One operator steers a hanging stone lifter by a crossbar at the end of two sliding tubes. This note covers the bar alone. Positions are from its middle.

- Tubes: at ±172.5. Each ends in a sleeve of 25.5 bore and 64 length, which is slid onto the bar from its end. An M4 set screw from below, at the sleeve's middle, then presses on the bar and keeps it from sliding and turning; the bar needs no hole for it.
- Release buttons: a 10 mm rod runs along each tube's axis and has to cross the bar, level and square to it, moving 8 mm.
- Grips: rubber, for 25 mm tube, pushed on last. Each takes 118 of bar, and its middle is about 273 out. They must not touch the sleeves.
- A sheet steel pocket for the hoist's pendant, about 1 kg, is attached to the front, 48 left of the middle.

People lean on the bar with 300 N, in the middle or on one grip. Hands are wet and gritty. Build 300 a year.

Sleeves and grips both go on from the ends, so the bar is straight and of one diameter: 25, as the grips ask. It is S235 tube with a 2.5 wall, sawn to length, drilled and painted. The pendant's pocket can be welded straight onto mild steel.

Its length is 660. The grips then cover the last 118 on each side, from 212 outward, and the sleeves end at 204.5, which leaves 7.5 between them.

At ±172.5 an 11 hole goes right through for the button's rod, 0.5 clear all round while the bar is central in its sleeve. The set screw lifts the bar by (25.5 - 25) / 2 = 0.25, which leaves 0.25 below the rod, so that the rod does not rub on the bar. These holes lie level, at half height, where a downward load bends the tube least.

The worst load is on one grip: 300 N x 100 mm = 30 Nm at the hole. With a section modulus of about 860 mm³ left there, that is 35 N/mm², far below the steel's yield of 235.

CAD program (build123d, mm):

```python
"""Handlebar."""

from functools import cache
from build123d import *

RIGHT = (1, 0, 0)
BACK = (0, 1, 0)
SIDES = (-1, 1)
CUT = Mode.SUBTRACT
RAIL_X = 172.5
BAR_D = 25
BAR_WALL = 2.5
BAR_L = 660
PUSH_D = 10
BAR_HOLE = PUSH_D + 1


def seat(at, way, across=None):
    """A place whose z points along way."""
    return Plane(at, x_dir=across or (BACK if way[0] else RIGHT), z_dir=way).location


def boss(at, way, diameter, length, mode=Mode.ADD):
    with Locations(seat(at, way)):
        Cylinder(diameter / 2, length, align=(Align.CENTER, Align.CENTER, Align.MIN), mode=mode)


def drill(at, way, diameter, depth):
    boss(at, way, diameter, depth, CUT)


@cache
def make_handlebar():
    with BuildPart() as part:
        boss((-BAR_L / 2, 0, 0), RIGHT, BAR_D, BAR_L)
        drill((-BAR_L / 2, 0, 0), RIGHT, BAR_D - 2 * BAR_WALL, BAR_L)
        for s in SIDES:
            drill((s * RAIL_X, -BAR_D, 0), BACK, BAR_HOLE, 2 * BAR_D)
    return part.part


result = make_handlebar()
```
